The supply hoses and cable of our machine leave over the rear rail of its hood. They need a small guide there that a webbing strap, up to 35 mm wide, can be looped through so that the bundle stays in place.

It is only a guide. The bundle's real pull is taken elsewhere; allow 200 N in any direction at the strap.

Use the rail's top edge as datum. The rail is upright 2.5 mm sheet, and its outer face is free to weld to. Openings in the rail begin 30 mm below the edge. Leave the strap clear above the edge. The hoses will rub over the top, so nothing sharp there. It stands outdoors, is often wet, and 60 are wanted each year.

At 200 N strength hardly matters; what matters is not tearing thin sheet and not cutting hoses. A flat plate of 5 mm S235 welded to the rail's outer face does it, rounded as told below.

It is 160 wide, which spreads the load along the rail, and it laps 22 down, so the weld stays 8 above the openings. It rises 46 above the edge. Its top corners are rounded at 40, and those at its two ends, 8 above the rail, at 10, as a sliding hose would meet them as points. These radii don't help across the plate's 5 mm thickness, where tumbling alone would leave the edges almost square under the hoses. So the outline is also rounded at 2 along both faces, which leaves a flat of 1 between. The rounds go all the way round, so that they end nowhere in a step; at the foot the weld fills the one against the rail.

The strap's slot is 40 × 12, with its middle 22 above the rail. Bending at the edge is 200 N × 22 mm on a section of 160 × 5, about 7 MPa.

The laser cuts outline and slot in one go. A rounding cutter is run round the outline on both faces. Tumbling then takes the burr off every edge, including the slot's, and it is painted with the hood.

The model, in OpenSCAD:

```openscad
// Umbilical horn. y points up, with y = 0 at 8 above the rail's top edge; the face at z = 2.5 lies on the rail.

$fn = 192;
eps = 0.01;

STRIP_T = 5;
EDGE_R = 2;  // round the outline on both faces, for the hoses that rub over it
EDGE_STEPS = 16;

// x, y, fillet
HORN = [[-80, -30, 3], [80, -30, 3], [80, 0, 10], [18, 38, 40], [-35, 38, 40], [-80, 0, 10]];

function unit(v) = v / norm(v);
function xy(c) = [c.x, c.y];

// Points of the arc that rounds corner c, between corners before and after
function corner_arc(before, c, after) =
    let (
        a = unit(xy(before) - xy(c)),
        b = unit(xy(after) - xy(c)),
        half = acos(a * b) / 2,
        r = c.z,
        centre = xy(c) + unit(a + b) * r / sin(half),
        start = atan2(a.x, -a.y),
        turn = 180 - 2 * half,
        steps = ceil($fn * turn / 360)
    )
    [for (j = [0:steps]) let (t = start + turn * j / steps) centre + r * [cos(t), sin(t)]];

// Lines and tangent arcs through corners (x, y, fillet), anticlockwise
module outline(corners) {
    n = len(corners);
    polygon([
        for (i = [0:n - 1])
            each corner_arc(corners[(i + n - 1) % n], corners[i], corners[(i + 1) % n])
    ]);
}

module window(centre, width, height, radius) {
    translate(centre)
        offset(r = radius)
            square([width - 2 * radius, height - 2 * radius], center = true);
}

// A convex outline, extruded evenly about z = 0, with its edges rounded on both faces
module rounded_plate(corners, thickness, edge_r) {
    hull()
        for (i = [0:EDGE_STEPS]) {
            a = 90 * i / EDGE_STEPS;
            linear_extrude(height = thickness - 2 * edge_r * (1 - sin(a)), center = true)
                offset(delta = -edge_r * (1 - cos(a)))
                    outline(corners);
        }
}

difference() {
    rounded_plate(HORN, STRIP_T, EDGE_R);
    // the slot's edges are only tumbled
    linear_extrude(height = STRIP_T + 2 * eps, center = true)
        window([-5, 14], 40, 12, 5);
}
```
